We need 400 arms a year. Two of them carry each side float of a small survey boat and let it swing 90 degrees, from hanging straight down to standing out level.

Take the pivot axis as datum. The pivot is a 6 mm screw. The frame's beam is 19 wide and 20 high and ends 10 mm beyond the pivot, square above it and rounded below. Two slots, each 4 mm wide, flank its middle leaf, which is 3.6 thick. Springs on the screw clamp the joint so that friction holds the float.

The float's centre plane is 220 mm out. The arm lies in a slot across the float, 28 wide, whose floor is 44 mm below the pivot. Two M5 threads there stand 24 mm either side of the centre plane; along the float their place varies by 2.3 mm each way.

A submerged float puts 8.5 N m on each arm, upward. Expect water, sun and sand.

Four hundred a year, each with thin leaves, a stop and screw seats, suits injection moulding. PA6 with 30% glass gives the stiffness and does not corrode.

Two leaves, each 3.7 mm thick, enter the 4 mm slots with 0.15 mm of play a side, and the springs close that. Just beyond them the arm has a square shoulder. Spread, it bears on the beam's square end, so buoyancy loads a solid stop; folded, it has swung round under the beam.

The body is a channel open below, 19 mm wide at the pivot's height, with walls of about 3.3 mm, a 4 mm roof and ribs about 2 mm thick. Near the pivot the 8.5 N m makes about 15 MPa. An open channel needs no side cores.

At its outer end the arm drops to a saddle on the slot's floor. The screw seats are 4 mm thick, with slots 10.1 x 5.5 mm that follow the threads' 2.3 mm of travel. The pivot hole is drilled and reamed after moulding, so that it runs true through both leaves.

The part in FreeCAD (millimetres):

```python
"""Arm."""

import math
import FreeCAD as App
import Part
from FreeCAD import Vector

SLOT_DEPTH = 22
BAR_W, BAR_H, BAR_EDGE_R = 19, 20, 2.5
MIDDLE_LEAF = 3.6
LEAF_SLOT = 4
LEAF_LEAD = 0.5
PIVOT_D = 6
DRAFT, CHANNEL_W, CHANNEL_TOP, CHANNEL_R, RIB_T = 0.6, 12.3, 6, 1, 2  # the arm is a ribbed channel, open below
ARM_BAYS = (13, 48, 83, 118, 153, 188)
LEAF_PLAY = 0.15
PIVOT_HOLE = PIVOT_D + 0.1
WASHER_M5 = (5.3, 10, 1)
SHRINK_TRAVEL = 2.3  # each way: how far the place of the float's threads varies along the float
BOLT_SLOT_L, BOLT_WELL_L, BOLT_WELL_W = 5.5 + 2 * SHRINK_TRAVEL, WASHER_M5[1] + 2 * SHRINK_TRAVEL, WASHER_M5[1] + 0.4
SEAT_T = 4
FLOAT_REACH, FLOAT_DROP, FLOAT_SCREW_Y = 220, 22, 24  # the float's centre plane and deck, from the hinge
SADDLE_Y, SADDLE_R, SOLE_Z = (182, 253), 14, -FLOAT_DROP - SLOT_DEPTH
CLEAR = {3: 3.4, 4: 4.5, 5: 5.5}  # clearance holes
SIDES = (-1, 1)


def tan(degrees):
    return math.tan(math.radians(degrees))


def outline(*corners):
    """A polygon through (u, v) or (u, v, radius) corners."""
    points = [Vector(c[0], c[1], 0) for c in corners]
    runs = []
    for i, corner in enumerate(corners):
        point = points[i]
        if len(corner) > 2:
            radius = corner[2]
            back = (points[i - 1] - point).normalize()
            ahead = (points[(i + 1) % len(points)] - point).normalize()
            inward = (back + ahead).normalize()
            half = back.getAngle(ahead) / 2
            reach = radius / math.tan(half)
            runs.append((point + back * reach, point + inward * (radius / math.sin(half) - radius), point + ahead * reach))
        else:
            runs.append((point,))
    edges = []
    for run, following in zip(runs, runs[1:] + runs[:1]):
        if len(run) > 1:
            edges.append(Part.Arc(*run).toShape())
        edges.append(Part.makeLine(run[-1], following[0]))
    return Part.Wire(edges)


def across(wire):
    """A (y, z) outline, extruded along x to both sides."""
    face = Part.Face(wire)
    face.Placement = App.Placement(Vector(-BAR_W, 0, 0), App.Rotation(Vector(1, 1, 1), 120))
    return face.extrude(Vector(2 * BAR_W, 0, 0))


def slot(length, width, y, z):
    """A slot's outline, long in x."""
    r = width / 2
    c = length / 2 - r
    return Part.Wire([
        Part.Arc(Vector(c, y - r, z), Vector(c + r, y, z), Vector(c, y + r, z)).toShape(),
        Part.makeLine(Vector(c, y + r, z), Vector(-c, y + r, z)),
        Part.Arc(Vector(-c, y + r, z), Vector(-c - r, y, z), Vector(-c, y - r, z)).toShape(),
        Part.makeLine(Vector(-c, y - r, z), Vector(c, y - r, z)),
    ])


def drafted_slot(length, width, y, z, height):
    """A slot that widens upwards."""
    grow = 2 * height * tan(DRAFT)
    return Part.makeLoft([slot(length, width, y, z), slot(length + grow, width + grow, y, z + height)], True, True)


def bays(stations, rib):
    """The middle and the length of each bay between ribs."""
    return [((a + b) / 2, b - a - rib) for a, b in zip(stations, stations[1:])]


def arm_underside():
    return [(BAR_H / 2, -BAR_H / 2), (SADDLE_Y[0], -BAR_H / 2, SADDLE_R), (SADDLE_Y[0] + 2, SOLE_Z)]


def arm_cores():
    width, between = CHANNEL_W + 2 * (CHANNEL_TOP - SOLE_Z) * tan(DRAFT), FLOAT_SCREW_Y - 7.5
    height = BAR_H - SOLE_Z
    ceiling = across(outline((0, SOLE_Z - 2), (SADDLE_Y[1], SOLE_Z - 2), (SADDLE_Y[1], -4), (SADDLE_Y[0] + 8, CHANNEL_TOP, 400), (0, CHANNEL_TOP)))
    cores = []
    for y, length in bays(ARM_BAYS, RIB_T / 2) + [(FLOAT_REACH, 2 * between)]:
        sections = []
        for rise in (0, height):
            inset = rise * tan(DRAFT)
            u, v, r = width / 2 - inset, length / 2 - inset, 2 - inset
            section = outline((-u, y - v, r), (u, y - v, r), (u, y + v, r), (-u, y + v, r))
            sections.append(section.translated(Vector(0, 0, SOLE_Z - 1 + rise)))
        core = Part.makeLoft(sections, True, True).common(ceiling)
        cores.append(core.makeFillet(CHANNEL_R, [e for e in core.Edges if e.BoundBox.ZMin > SOLE_Z]))
    return cores


def arm_leaves():
    """Two leaves, drafted both ways from their middle height."""
    r, lean = BAR_H / 2 - 0.3, BAR_H / 2 * tan(DRAFT)
    inner, outer = MIDDLE_LEAF / 2 + LEAF_PLAY, MIDDLE_LEAF / 2 + LEAF_SLOT - LEAF_PLAY
    side = across(Part.Wire([
        Part.Arc(Vector(0, r, 0), Vector(-r, 0, 0), Vector(0, -r, 0)).toShape(),
        Part.makeLine(Vector(0, -r, 0), Vector(r + 1.5, -r, 0)),
        Part.makeLine(Vector(r + 1.5, -r, 0), Vector(r + 1.5, r, 0)),
        Part.makeLine(Vector(r + 1.5, r, 0), Vector(0, r, 0)),
    ]))
    lead = 1.5 * LEAF_LEAD
    shift = lean * math.hypot(1, lead / 3)
    leaves = []
    for s in SIDES:
        corners = [(inner, 0), (inner + lean, -BAR_H / 2), (outer - lean, -BAR_H / 2), (outer, 0), (outer - lean, BAR_H / 2), (inner + lean, BAR_H / 2), (inner, 0)]
        section = Part.Face(Part.makePolygon([Vector(s * x, -BAR_H, z) for x, z in corners]))
        leaf = section.extrude(Vector(0, 2 * BAR_H, 0)).common(side)
        for x, into in ((inner, 1), (outer, -1)):  # lead-ins at their tips
            corners = [(x - into * lead, 5 - r), (x + into * lead, -1 - r), (x - into * lead, -1 - r), (x - into * lead, 5 - r)]
            wedge = Part.Face(Part.makePolygon([Vector(s * u, v, 0) for u, v in corners]))
            for up in SIDES:
                leaf = leaf.cut(wedge.extrude(Vector(s * into * shift, 0, up * BAR_H / 2)))
        leaves.append(leaf)
    return leaves


def arm_moulding():
    """Hinged on the x axis, reaching along +y, with its saddle below."""
    h, tip = BAR_H / 2, SADDLE_Y[1]
    half = lambda z: BAR_W / 2 - z * tan(DRAFT)
    screws = [FLOAT_REACH + s * FLOAT_SCREW_Y for s in SIDES]
    arm = across(outline(*arm_underside(), (tip, SOLE_Z), (tip - 1, 0, SADDLE_R), (SADDLE_Y[0] + 8, h, 400), (h + BAR_H * tan(DRAFT), h)))
    corners = [(-1, SOLE_Z - 1), (1, SOLE_Z - 1), (1, BAR_H), (-1, BAR_H), (-1, SOLE_Z - 1)]
    section = Part.Face(Part.makePolygon([Vector(s * half(z), 0, z) for s, z in corners]))
    arm = arm.common(section.extrude(Vector(0, tip + 1, 0)))
    edges = []
    for e in arm.Edges:
        c = e.CenterOfMass
        if abs(c.x) > 1 and c.y > h + 1 and (c.z > -h + 1 or c.y > tip - 2):
            edges.append(e)
    arm = arm.makeFillet(BAR_EDGE_R, edges)
    for core in arm_cores():
        arm = arm.cut(core)
    for leaf in arm_leaves():
        arm = arm.fuse(leaf)
    for y in screws:  # wells for the float's screws
        arm = arm.cut(drafted_slot(BOLT_WELL_L, BOLT_WELL_W, y, SOLE_Z + SEAT_T, BAR_H - SOLE_Z))
        arm = arm.cut(drafted_slot(BOLT_SLOT_L, CLEAR[5], y, SOLE_Z, SEAT_T + 1))
    return arm


pivot = Part.makeCylinder(PIVOT_HOLE / 2, 2 * BAR_W, Vector(-BAR_W, 0, 0), Vector(1, 0, 0))

result = arm_moulding().cut(pivot)
Part.show(result)
```
